This cover closes the top of a DN100 gate valve, houses the raised wedge and holds the turning stem. Heights are from its joint face, on the stem's axis; x runs along the pipe.

- Screws: six M10 × 22, heads 16 × 10 mm, at (±28, ±63) and (±38, 0); 17 mm must pass below the joint.
- Screw plugs: rubber, 17.6 mm across and 5.5 mm high, pressed in over the heads from 15 to 20.5.
- Gasket: rubber, in a recess in the body 5 mm wide and 2 mm deep, which runs inside the screws with a loop round each; it needs a flat face above it.
- Raised wedge: 43 mm wide in x, 110 long at the joint, 86 at its arched head, 52 high. Its nut, 28 mm across, must stop at 56.
- Stem: 22 mm land from 58.5 to 69.5. Its 31 mm collar runs between two 31 mm washers; the lower one rests at 68.
- Lip seal: 4 mm high, round the land, its back at 64.5; outer wall 28 mm.
- Bush: M33 × 1.5, 13 mm long under a head that seats at 90, with a 30 × 2 O-ring under the head on a 30.4 mm groove.
- Rubber cap: grips 40 mm, 7 mm deep, with a bead at its foot.
- 16 bar, 115 °C water; stem thrust 13 kN up or down. 4,000 a year.

A domed pressure cover with a thick neck suits sand casting. Ductile iron takes the thrust, and epoxy keeps the wet faces from rusting.

The dome's wall is 5 mm and its roof lies at 55 mm, 3 mm above the wedge's head. A 32 mm spot face at 56 stops the nut, so the wedge never hits the roof.

Throat, seal groove, thrust shoulder and thread share the stem's axis, so they are cut in one chucking. The shoulder is a ring from 23 to 31 mm: 13 kN / 339 mm² = 38 MPa on the washer. The seal's groove is closed below as well, so the seal stays put during assembly; it is cut to 28.5 mm to leave room for the coat. The neck's mouth opens to 33.6 mm with a lead-in for the O-ring.

Six bosses, 23.5 mm wide and drafted by 1°, sink the screw heads into 17.5 mm counterbores. Their seats lie 5 mm above the joint, which gives the screws their 17 mm.

CAD program (build123d, mm):

```python
"""Bonnet."""

import math
from functools import cache
from build123d import *

deck_bow = 1500
seam = 0.5
chest_bow = 1000
corner_x, corner_y, middle_x, ear_d = 28, 63, 38, 25
screw_hole = 11
screw_grip = 5
counterbore_d = 17.5
draft, lid_t, boss_d, boss_h = 1, 6, 23.5, 19
dome_w, dome_l, dome_h, dome_r = 58, 126, 61, 27
neck_d, neck_h, cap_seat_d, cap_seat_h = 45.5, 90, 40, 7
dome_wall, stop_z, stop_d, throat_d = 5, 56, 32, 23
cuff_d, cuff_z, cuff_room = 28.5, 64.5, 5  # the closed groove in the throat, and its roof
shoulder_z, chamber_d, neck_thread_l, mouth_d, mouth_depth = 68, 31.4, 16, 33.6, 3.5
cap_groove_d, cap_groove_w = 38.5, 2  # takes the cap's bead
lead_in, lead_in_l = 0.5, 1  # for the bush's O-ring
bush_thread = 33
screw_places = [(s * x, y) for s in (1, -1) for x, y in ((corner_x, -corner_y), (middle_x, 0), (corner_x, corner_y))]
deck_l = corner_y + ear_d / 2
down = (Align.CENTER, Align.CENTER, Align.MAX)


def tan(degrees):
    return math.tan(math.radians(degrees))


def level(part, z):
    """The edges that lie at height z."""
    return part.edges().filter_by(lambda e: abs(e.bounding_box().min.Z - z) + abs(e.bounding_box().max.Z - z) < 0.01)


def turned(*points):
    """The solid that an outline of (radius, height) makes about Z."""
    with BuildPart() as part:
        with BuildSketch(Plane.XZ):
            Polygon(*points, align=None)
        revolve(axis=Axis.Z)
    return part.part


def oval(z, half_w, half_l, corner, bow=chest_bow):
    """A level section with bowed sides and round corners."""
    end = half_w - bow + math.sqrt(bow**2 - half_l**2)
    with BuildSketch(Plane.XY.offset(z)) as section:
        with BuildLine():
            for s in (1, -1):
                ThreePointArc((s * end, -s * half_l), (s * half_w, 0), (s * end, s * half_l))
                Line((s * end, s * half_l), (-s * end, s * half_l))
        make_face()
        fillet(section.vertices(), corner)
    return section.sketch


def deck_outline():
    """The plan of the joint between body and bonnet, with an ear at each middle screw."""
    with BuildSketch() as plan:
        add(oval(0, corner_x + ear_d / 2 + 1.2, deck_l, ear_d / 2, deck_bow))
        with Locations((middle_x, 0), (-middle_x, 0)):
            Circle(ear_d / 2 + 0.3)
        fillet(plan.vertices().filter_by(lambda v: 5 < abs(v.Y) < ear_d), 6)
    return plan.sketch


def dome(wall=0, start=0):
    """The bonnet's dome or, with a wall, the room in it."""
    with BuildPart() as shape:
        with BuildSketch(Plane.XY.offset(start)):
            SlotCenterToCenter(dome_l - dome_w, dome_w - 2 * wall - 2 * start * tan(draft), rotation=90)
        extrude(amount=dome_h - start - 1.2 * wall, taper=draft)
        fillet(shape.faces().sort_by(Axis.Z)[-1].edges(), dome_r - wall)
    return shape.part


@cache
def bonnet_blank(stock=0):
    """The bonnet's outside, solid, with stock under its joint face and on its neck."""
    neck_foot = dome_h - dome_r
    with BuildPart() as bosses:
        with BuildSketch(Plane.XY.offset(lid_t - 1)):
            for x, y in screw_places:
                spine = Vector(0, y / corner_y * (dome_l - dome_w) / 2)
                SlotCenterPoint(Vector(x, y) * 0.8 + spine * 0.2, (x, y), boss_d)
        extrude(amount=boss_h - lid_t + 1, taper=draft)
        fillet(level(bosses, boss_h), 2)
    with BuildPart() as bonnet:
        add(dome())
        with BuildSketch(Plane.XY.offset(neck_foot)):
            Circle(neck_d / 2)
        extrude(amount=neck_h + stock - neck_foot, taper=1.5 * draft)
        fillet(bonnet.edges(Select.NEW), 3)
        add(bosses.part)
        fillet(bonnet.edges(Select.NEW), 2.5)
        with Locations((0, 0, lid_t)):
            Box(dome_l, 2 * dome_l, lid_t + stock, align=down)
        fillet(bonnet.edges(Select.NEW), 3)
        with BuildSketch(Plane.XY.offset(-stock)):
            add(deck_outline())
        extrude(amount=neck_h + 3 * stock + 1, taper=draft, mode=Mode.INTERSECT)
        fillet(bonnet.edges(Select.NEW).filter_by(lambda e: e.bounding_box().min.Z > 1), 1.2)
    return bonnet.part


throat, cuff, chamber, thread, mouth = throat_d / 2, cuff_d / 2, chamber_d / 2, bush_thread / 2, mouth_d / 2
with BuildPart() as bonnet:
    add(bonnet_blank())
    chamfer(level(bonnet, 0), seam)
    add(dome(dome_wall, -1), mode=Mode.SUBTRACT)
    add(turned((0, 0), (stop_d / 2, 0), (stop_d / 2, stop_z), (throat, stop_z), (throat, cuff_z - cuff_room), (cuff, cuff_z - cuff_room),
               (cuff, cuff_z), (throat, cuff_z), (throat, shoulder_z), (chamber, shoulder_z),
               (chamber, neck_h - neck_thread_l), (thread, neck_h - neck_thread_l), (thread, neck_h - mouth_depth),
               (mouth, neck_h - mouth_depth), (mouth, neck_h - lead_in_l), (mouth + lead_in, neck_h), (0, neck_h)), mode=Mode.SUBTRACT)
    with BuildSketch(Plane.XY.offset(neck_h)):
        Circle(neck_d)
        Circle(cap_seat_d / 2, mode=Mode.SUBTRACT)
    extrude(amount=-cap_seat_h, mode=Mode.SUBTRACT)
    with BuildSketch(Plane.XY.offset(neck_h - cap_seat_h)):
        Circle(neck_d)
        Circle(cap_groove_d / 2, mode=Mode.SUBTRACT)
    extrude(amount=cap_groove_w, mode=Mode.SUBTRACT)
    with Locations([(x, y, boss_h + 3) for x, y in screw_places]):
        CounterBoreHole(screw_hole / 2, counterbore_d / 2, boss_h + 3 - screw_grip, boss_h + 4)

result = bonnet.part
```
